A circuit board hangs under the head of a picking robot and needs a splash cover to IP54. Origin: middle of the board's back, x along it, z away from the head.

- Board 104 × 50 × 1.6. The head's flat face is at z = -10 and ends 31 from the board's long centreline on one side. A foam strip, 4 thick, seals there when squeezed to 2.7.
- Four posts with M3 threads end at z = 16.6, on 95 × 41.
- Socket shoulders, 15 across, also end at 16.6. M10 barrels, 8 long, stand at (-19.5, 16.5), (-26.5, 0), (-19.5, -16.5) and (-42, 9); an M8 barrel, 5 long, at (-42, -9). Their nuts are 2.5 thick.
- A cell at (17, 0) is changed by hand with the cover on. A bought soft cap, 7 deep, fits over a 50 × 50 rim.
- 200 a year.

Two hundred a year, with a rim, five socket holes and a raised hatch in one piece, suit printing in nylon powder: no tool, and no draft.

The floor lies on the four posts and the socket shoulders at z = 16.6, so the nuts pull it against those shoulders and seal there. It is 2.5 mm thick: with a 2.5 mm nut that uses the whole 5 mm of the short barrel. The holes are 0.4 mm wider than the barrels.

The walls are 2 mm and stand 1 mm clear of the board. Their rim stops at z = -7.3, which squeezes the foam to 2.7 mm. A flange 4.5 mm wide gives the foam its seat and reaches 30.5 mm from the centreline, just inside the flat face. The hatch rim is 50 × 50 mm and 8 mm high for the cap. Its 46 mm opening lets fingers in beside the cell.

The model, in CadQuery:

```python
"""Board hood."""

import cadquery as cq

CLEARANCE = {3: 3.4, 4: 4.5, 5: 5.5, 6: 6.6, 8: 9, 10: 11, 12: 14}
LEAD_IN = 0.5
BOARD_SIZE = (104, 50, 1.6)
BOARD_HOLES = (95, 41)
BOARD_STANDOFF = 10
BOARD_CELL = (17, 0)
BOARD_PLUGS = {"brake 1": (-19.5, 16.5), "brake 2": (-26.5, 0), "brake 3": (-19.5, -16.5), "supply": (-42, -9), "cell": (-42, 9)}
HOOD_POST, HOOD_GAP, HOOD_WALL, HOOD_FLOOR, HOOD_FLANGE, HOOD_CORNER = 15, 1, 2, 2.5, 4.5, 2  # splash hood over the board
HATCH = (50, 50, 4)
HATCH_L = 8
BOARD_SOCKET = dict(d=15, legs=12.5, leg_hole=3, nut_t=2.5, play=0.4)  # M8, IEC 61076-2-104, soldered to the board and sealed against the hood
BOARD_OUTLET = dict(barrel=10, pitch=0.75, length=8, nut=12, thread_l=7, insert=5.3)  # female: its coupling thread M8 x 1 lies inside the barrel
BOARD_INLET = dict(barrel=8, pitch=1, length=5, nut=11)  # male: its coupling thread M8 x 1 runs on from the nut's
BOARD_KINDS = {name: BOARD_INLET if name == "supply" else BOARD_OUTLET for name in BOARD_PLUGS}
GASKET_T = 4
GASKET_SQUEEZE = 1.3
HOOD_RIM_Z, HOOD_INSIDE_Z = GASKET_T - GASKET_SQUEEZE - BOARD_STANDOFF, BOARD_SIZE[2] + HOOD_POST
HOOD_FACE_Z = HOOD_INSIDE_Z + HOOD_FLOOR


def hood_outline(wall):
    length, width = (size + 2 * (HOOD_GAP + wall) for size in BOARD_SIZE[:2])
    return cq.Sketch().rect(length, width).vertices().fillet(HOOD_CORNER + wall).reset()


def hatch_outline(wall):
    return cq.Sketch().rect(HATCH[0] + 2 * wall, HATCH[1] + 2 * wall).vertices().fillet(HATCH[2] + wall).reset()


# In the board's frame: the rim faces the head, and the floor lies on four posts over the parts
rim = cq.Workplane("XY", origin=(0, 0, HOOD_RIM_Z))
hood = rim.placeSketch(hood_outline(HOOD_WALL)).extrude(HOOD_FACE_Z - HOOD_RIM_Z)
flange = cq.Workplane("XY", origin=(0, 0, HOOD_RIM_Z)).placeSketch(hood_outline(HOOD_FLANGE)).extrude(HOOD_FLOOR)
hatch = (
    cq.Workplane("XY", origin=(*BOARD_CELL, HOOD_FACE_Z))
    .placeSketch(hatch_outline(0))
    .extrude(HATCH_L)
    .faces(">Z")
    .edges()
    .chamfer(LEAD_IN)
)
inside = (
    cq.Workplane("XY", origin=(0, 0, HOOD_RIM_Z))
    .placeSketch(hood_outline(0))
    .extrude(HOOD_INSIDE_Z - HOOD_RIM_Z)
)
opening = (
    cq.Workplane("XY", origin=(*BOARD_CELL, HOOD_INSIDE_Z))
    .placeSketch(hatch_outline(-HOOD_WALL))
    .extrude(HOOD_FLOOR + HATCH_L)
)
hood = hood.union(flange).union(hatch).cut(inside).cut(opening)

face = cq.Workplane("XY", origin=(0, 0, HOOD_FACE_Z))
hood = hood.copyWorkplane(face).rarray(*BOARD_HOLES, 2, 2).hole(CLEARANCE[3])
for name, at in BOARD_PLUGS.items():
    hood = hood.copyWorkplane(face).pushPoints([at]).hole(BOARD_KINDS[name]["barrel"] + BOARD_SOCKET["play"])

result = hood
```
